**Bumper for four drone propellers**
- Datum: table z = 0, centre of the motors, y forward.
- Propellers: 50.8 mm, at (±30.75, ±30.75), between about z = 8 and 13. Keep 1 mm clear at rest, and never touch under a 20 N push from outside.
- It hangs under a cage with M2 threads at (±27.3, 0) and (0, −33.4), from z = 14 up, and at (0, 30.75), from z = 21.5 up.
- The cage's tub hangs between the arms down to z = 1, within x = ±23.15 and from y = −23.2 to 25.8. Outside the tub, the cage's underside is z = 13 at nose and tail. At each side a pylon 6 to 7 mm wide sits at z = 13.6 and has a toe down to z = 11.3 at x = 34.7, with its outer face at x = 35.8.
- The cage's keel has its front face at y = 39.35.
- A 5 mm antenna sleeve is gripped at the tail, axis z = 11.2. Its top lies in a groove in the cage's underside, which continues the guard's bore up to z = 13.8. Its 1.13 mm lead, with a U.FL plug, climbs forward into the cage through a slot 5.2 mm wide, from y = −44 to −38.4 at z = 13.
- Overall limit 140 x 140 mm. Used indoors and out, also damp.
- 15,000 a year; replaced in the field.

Two demands compete: the ring must be light, yet stop short of the blade. I mould the guard in PC, because damp PA6 loses about half its stiffness.

Each ring covers five outer sides of an octagon, 27.7 mm from the motor axis, so 2.3 mm is free. The band is 5.1 mm high and flares 4.05 mm outward, which stiffens it against a side hit. I estimate 1.8 mm of movement at 20 N, to be tested. The whole is 125 mm wide.

Flat decks join the rings in pairs, and four arms lead inward to the screws. The side arms are notched round the pylons with 0.25 mm of play at the toe. Two horns at the nose stand 0.15 mm ahead of the keel and pass a frontal hit to it.

The arms are cored from below. The antenna tube narrows from 5.2 to 4.8 mm and wedges the sleeve; its bore takes the mould's only slide.

CAD program (CadQuery, mm):

```python
"""Propeller guard."""

import math
import cadquery as cq

MOTOR = 30.75  # from each centre line to a motor's axis: 87 across the diagonal
WALL = 1.1
DRAFT = 1
PIN_DRAFT = 0.6
CORE_R = 0.8
FAR = 80  # past the end of any piece
RING_Z, RING_TOP = 7.9, 13
PLATE_Z = 21
DUCT_R = 27.7  # the rings are 2.3 clear of a 50.8 propeller
SIDES = (1, -1)
M2_LOOSE = 2.4
HEAD_BORE = 3.9
PYLON_X, TAIL_SCREW_Y = 27.3, -33.4
NOSE_SCREW_Y = MOTOR
KEEL_SCREW, NOSE_SCREW = (0, TAIL_SCREW_Y), (0, NOSE_SCREW_Y)
WING_SCREWS = [(side * PYLON_X, 0) for side in SIDES]
CAGE_SCREWS = [*WING_SCREWS, KEEL_SCREW]  # these three meet the threads that start at z = 14
GUARD_SCREWS = [*CAGE_SCREWS, NOSE_SCREW]
GUARD_SCREW_Z = 8.5
RING_SECTION = [(0, RING_Z), (1.1, RING_Z), (1.7, 9.9), (4.05, 11.2), (4.05, 12.6), (3.7, RING_TOP), (1.4, RING_TOP), (0.05, 10.9)]
RING_CORNER_R = 4
LIP_Z, LIP_EDGE = 12, 0.4
ARM_W = 10  # before the ducts are cut from it
PYLON_SEAT = [(23, 13.2), (25, 13.6), (29.3, 13.6), (34.7, 11.3), (35.7, 12), (35.8, 17.2)]  # where cage and guard meet
HOOK_PLAY, NOTCH_R = 0.25, 0.9
ARM_RAMP = [(41, 14.4), (45, RING_TOP)]
ARM_END = [(46.8, RING_TOP), (43.2, 9.6), (43, RING_Z)]
ARM_STARTS = {"side": 23.3, "nose": 26, "tail": 23.3}
ARM_DECKS = {"side": 51, "nose": 47, "tail": 50.2}
DECK_ROOT = 44
RAMP_CHAMFER = 0.6
CHANNEL_W, NOTCH_CHANNEL_W, RAMP_CHANNEL_W, CHANNEL_TOP = 3.7, 2.2, 3.4, 11.6  # the arms are cored from below
CHANNEL_ENDS = {"side": 41.5, "nose": 41.5, "tail": 38.5}
HORN = [(39.5, RING_TOP), (43.7, RING_TOP), (40.7, 18), (39.6, 18)]
HORN_GAP = 3.2
TUBE_Z, TUBE_D, TUBE_L = 11.2, 7.3, 7
TUBE_ROOT = 0.3  # the tube runs on into the end of the tail arm
TUBE_BORE, TUBE_END_BORE = 5.3, 4.8  # the taper wedges the 5 mm sleeve of a video antenna
NECK_Z = 14.8
TAIL_Y = -50.3
COAX_WAY = [(-44, 10.2), (-41.3, 10.2), (-36, 15.3), (-44, 15.3)]
COAX_GROOVE_W = 3.4


def whole(half):
    """An outline from its right half."""
    return [*half, *[(-x, y) for x, y in reversed(half)]]


def level(z):
    return cq.Workplane("XY", origin=(0, 0, z))


def core_pin(near, far, width, top):
    """A drafted pocket with round corners along x, which narrows upward from the underside."""
    depth = top - RING_Z
    lean = depth * math.tan(math.radians(DRAFT))
    base = cq.Sketch().rect(far - near, width).vertices().fillet(CORE_R)
    tip = cq.Sketch().rect(far - near - 2 * lean, width - 2 * lean).vertices().fillet(CORE_R - lean)
    return (
        cq.Workplane("XY", origin=((near + far) / 2, 0, RING_Z))
        .placeSketch(base, tip.moved(cq.Location(cq.Vector(0, 0, depth))))
        .loft(ruled=True)
    )


def ducts(radius):
    """The room round the four propellers: that radius at the top of the rings, widening upward."""
    reach = 14
    start = radius - reach * math.tan(math.radians(DRAFT))
    spacing, size = 2 * MOTOR + FAR / 2, 2 * start + FAR / 2
    room = cq.Sketch().rarray(spacing, spacing, 2, 2).rect(size, size).reset().vertices().fillet(start)
    return level(RING_TOP - reach).placeSketch(room).extrude(2 * reach, taper=-DRAFT)


def ring_path():
    """Corners of the five outer sides of the front right octagon."""
    radius = DUCT_R / math.cos(math.radians(22.5))
    return [(MOTOR + radius * math.cos(math.radians(a)), MOTOR + radius * math.sin(math.radians(a)), 0) for a in (-67.5, -22.5, 22.5, 67.5, 112.5, 157.5)]


def ring():
    path = cq.Wire.makePolygon(ring_path()).fillet(RING_CORNER_R)
    plane = cq.Plane(origin=ring_path()[0], xDir=(1, -1, 0), normal=(-1, -1, 0))
    return cq.Workplane(plane).polyline(RING_SECTION).close().sweep(path, transition="transformed")


def ring_deck(arm):
    """The flat that joins two rings beyond an arm along x. Its outer edge is broken like theirs, except under the cage's tail."""
    end = ARM_DECKS[arm]
    deck = (
        level(RING_TOP)
        .polyline([(DECK_ROOT, 0), (end, DECK_ROOT - end), (end, end - DECK_ROOT)])
        .close()
        .extrude(LIP_Z - RING_TOP - 0.2)
    )
    if arm != "tail":
        deck = deck.faces(">X").edges(">Z").chamfer(LIP_EDGE)
    return deck


def guard_channels():
    """The coring under the four arms, and the counterbores of the guard's screws."""
    cores = level(RING_Z).pushPoints(GUARD_SCREWS).circle(HEAD_BORE / 2).extrude(GUARD_SCREW_Z - RING_Z)
    for turn, arm, screw in ((0, "side", PYLON_X), (180, "side", PYLON_X), (90, "nose", NOSE_SCREW_Y), (270, "tail", -TAIL_SCREW_Y)):
        boss, end = M2_LOOSE / 2 + WALL, CHANNEL_ENDS[arm]
        if arm == "side":
            stretches = [(screw + boss, end, NOTCH_CHANNEL_W, PYLON_SEAT[3][1] - HOOK_PLAY - WALL),
                         (PYLON_SEAT[-1][0] + WALL + HOOK_PLAY, end - WALL, RAMP_CHANNEL_W, ARM_RAMP[0][1] - WALL)]
        else:
            stretches = [(screw + boss, end, CHANNEL_W, CHANNEL_TOP)]
        if arm == "tail":
            stretches.append((ARM_STARTS[arm] + WALL, screw - boss, CHANNEL_W, CHANNEL_TOP))
        for stretch in stretches:
            cores = cores.union(core_pin(*stretch).rotate((0, 0, 0), (0, 0, 1), turn))
    return cores


def antenna_bore():
    return cq.Workplane(obj=cq.Solid.makeCone(
        TUBE_BORE / 2, TUBE_END_BORE / 2, TUBE_L + 1, pnt=cq.Vector(0, TAIL_Y - 1, TUBE_Z), dir=cq.Vector(0, 1, 0)
    ))


def coax_way(width):
    return cq.Workplane("YZ").polyline(COAX_WAY).close().extrude(width / 2, both=True)


# Side arms: a notch for the cage's pylon, then a ramp down to the rings
start = ARM_STARTS["side"]
seat = [(start + 0.1, PYLON_SEAT[0][1] - HOOK_PLAY), *PYLON_SEAT[1:3], *[(x + HOOK_PLAY, z - HOOK_PLAY) for x, z in PYLON_SEAT[3:]]]
(notch_x0, notch_z0), (notch_x1, notch_z1) = seat[3:5]
side_arm = (
    cq.Workplane("XZ")
    .polyline([(start, RING_Z), *seat, *ARM_RAMP, *ARM_END])
    .close()
    .extrude(ARM_W / 2, both=True)
    .edges(cq.selectors.BoxSelector((notch_x0 - 0.1, -1, notch_z0 - 0.1), (notch_x1 + 0.1, 1, notch_z1 + 0.1)))
    .fillet(NOTCH_R)
)
guard = side_arm.union(side_arm.mirror("YZ"))

# Nose and tail arms, and the two horns before the cage's keel
for way, arm in ((1, "nose"), (-1, "tail")):
    points = [(way * y, z) for y, z in [(ARM_STARTS[arm], RING_Z), (ARM_STARTS[arm] + 0.1, RING_TOP), *ARM_END]]
    guard = guard.union(cq.Workplane("YZ").polyline(points).close().extrude(ARM_W / 2, both=True))
guard = guard.union(cq.Workplane("YZ").polyline(HORN).close().extrude(ARM_W / 2, both=True))
horn_gap = (
    cq.Workplane("XZ")
    .polyline(whole([(HORN_GAP / 2, RING_TOP), (HORN_GAP / 2 + 0.2, PLATE_Z)]))
    .close()
    .extrude(-FAR)
)
guard = guard.cut(horn_gap).cut(ducts(DUCT_R + 0.05))
guard = (
    guard.edges()
    .filter(
        lambda e: abs(e.Center().y) > 2
        and e.Center().z > RING_TOP + 0.1
        and seat[-1][0] + 1 < abs(e.Center().x) < ARM_RAMP[0][0] - 1
    )
    .chamfer(RAMP_CHAMFER)
)

# Four rings, and the decks that join them in pairs
band = ring()
for turn in (0, 90, 180, 270):
    guard = guard.union(band.rotate((0, 0, 0), (0, 0, 1), turn))
for turn, arm in ((0, "side"), (180, "side"), (90, "nose"), (270, "tail")):
    guard = guard.union(ring_deck(arm).rotate((0, 0, 0), (0, 0, 1), turn))

# Antenna tube
flat_z = RING_TOP - TUBE_Z
flat_x = math.sqrt((TUBE_D / 2) ** 2 - flat_z**2)
tube = (
    cq.Workplane("XZ", origin=(0, -ARM_DECKS["tail"], TUBE_Z))
    .moveTo(-flat_x, flat_z)
    .threePointArc((0, -TUBE_D / 2), (flat_x, flat_z))
    .close()
    .extrude(-TUBE_L - TUBE_ROOT)
)
guard = guard.union(tube)
for hollow in (antenna_bore(), coax_way(COAX_GROOVE_W), guard_channels()):
    guard = guard.cut(hollow)
screw_holes = (
    level(GUARD_SCREW_Z)
    .pushPoints(GUARD_SCREWS)
    .circle(M2_LOOSE / 2)
    .extrude(NECK_Z - GUARD_SCREW_Z, taper=-PIN_DRAFT)
)
guard = guard.cut(screw_holes)

result = guard
```
